On the side of a freezer cabinet a pin catches the door's hook. Design the plate that carries this pin. Zero is the sealing face at the pin's height; distances run to the rear along the wall.

The pin's axis is at 22 mm. Its spigot is 9.8 mm in diameter and 4 mm long, and is welded in. The pin is case-hardened after welding, so the plate goes through the furnace and zinc plating too. Two M6 threads in the wall are at 60 mm, 16 mm above and below.

The hook pulls forwards with 450 N, 20 mm out from the wall. It sweeps from 17 mm outwards, so plate and screw heads must stay under 15 mm. The door's gaskets are nominally squeezed by 2.5 mm, and the fitter must be able to correct 1.5 mm either way. Room air, occasional condensation. 1,500 a year.

The plate must hold the pin square and let it be set fore and aft. I laser-cut it from 8 mm S235, which welds well and can follow the pin through furnace and plating. Its outline is 72 x 52 mm with 4 mm corners, from 3 to 75 mm behind the sealing face.

Two slots, 6.6 mm wide with 4 mm between end centres, give ±2 mm of travel. Friction holds the setting: two M6 screws at about 6 kN each, with 0.15, resist 1,800 N against 450.

The pull also tips the plate about its front edge. The screws sit 57 mm behind that edge, so they share 450 × 20 / 57 = 158 N, which is little.

The pin's hole is 10 mm. Strength does not settle the thickness, since stress there is about 16 MPa; 8 mm takes the whole spigot and keeps the pin stiff. With button heads the stack is 11.3 mm high, clear of the hook.

The part in build123d (millimetres):

```python
"""Striker plate. y runs to the rear from the sealing face; the pin's height is z = 4; the wall is at x = 0, and outwards is -x."""

from build123d import *

BOTH, CUT = (-1, 1), Mode.SUBTRACT
SCREW_PITCH = 32
PIVOT = (-35, 4)
THROW = 57
SPIGOT_D = 10
STRIKER_T = 8
STRIKER_SCREW_Y = 60
STRIKER_SET = 4
STRIKER_SCREWS = [(STRIKER_SCREW_Y, PIVOT[1] + s * SCREW_PITCH / 2) for s in BOTH]

with BuildPart() as plate:
    with BuildSketch(Plane.YZ):
        with Locations((39, PIVOT[1])):
            RectangleRounded(72, 52, 4)
        with Locations((PIVOT[0] + THROW, PIVOT[1])):
            Circle(SPIGOT_D / 2, mode=CUT)
        with Locations(*STRIKER_SCREWS):
            SlotCenterToCenter(STRIKER_SET, 6.6, mode=CUT)  # sets the gaskets' squeeze
    extrude(amount=-STRIKER_T)

result = plate.part
```
